The body of a spraying drone stands on two level undercarriage tubes. This part sits between the body's flat underside and a tube.

1. The tube is 18 mm in diameter, with its axis 13 mm below the body.
2. A second clamp half comes from below. It has M4 threads 14 mm either side of the tube's axis, and the body has 4.5 mm holes above them. M4 x 25 screws come from the top.
3. The tube must be gripped without slipping, even at the small end of its tolerance.
4. In a hard landing each of the four places presses with 160 N. In flight each hangs 52 N.
5. It gets wet with crop chemicals.
6. Make 400 a year.

To grip, the two halves must never meet. I end this one 0.4 mm above the tube's middle, so that with a like half below there is a 0.8 mm gap to close.

The loads are small: 160 N on a seat 18 mm across and 14 mm long is 0.6 MPa. The screws therefore set the size. A 4.5 mm hole leaves 4.75 mm of metal each way along the 14 mm length and 2.75 mm toward the tube. Ends 4.5 mm beyond the screws make it 37 mm wide. The 13 mm height to the body leaves 4 mm over the tube.

It is milled from a 6061 block, with the half-round seat and both holes square to one flat top. The two top edges that run along the tube have 1.5 mm chamfers.

The model, in FreeCAD:

```python
"""Gear seat. The tube's axis is the x axis, and the body lies on top, at z = 13."""

import math

import FreeCAD as App
import Part
from FreeCAD import Vector

SIDES = (1, -1)
CLEAR = {3: 3.4, 4: 4.5}
GEAR_D = 18
SADDLE_W = 14
SADDLE_WALL = 4
SADDLE_EDGE = 4.5
SADDLE_BEVEL = 1.5
SADDLE_GAP = 0.8
SADDLE_SCREW = GEAR_D / 2 + 5
tube = GEAR_D
screw = SADDLE_SCREW
hole = CLEAR[4]

reach, top = screw + SADDLE_EDGE, tube / 2 + SADDLE_WALL
low = SADDLE_GAP / 2
foot = math.sqrt((tube / 2) ** 2 - low ** 2)
x = -SADDLE_W / 2

outline = Part.makePolygon([
    Vector(x, foot, low),
    Vector(x, reach, low),
    Vector(x, reach, top - SADDLE_BEVEL),
    Vector(x, reach - SADDLE_BEVEL, top),
    Vector(x, -reach + SADDLE_BEVEL, top),
    Vector(x, -reach, top - SADDLE_BEVEL),
    Vector(x, -reach, low),
    Vector(x, -foot, low),
])
seat = Part.Arc(Vector(x, -foot, low), Vector(x, 0, tube / 2), Vector(x, foot, low))
side = Part.Face(Part.Wire(outline.Edges + [seat.toShape()]))
half = side.extrude(Vector(SADDLE_W, 0, 0))
for s in SIDES:
    half = half.cut(Part.makeCylinder(hole / 2, top, Vector(0, s * screw, 0)))

result = half
Part.show(result)
```
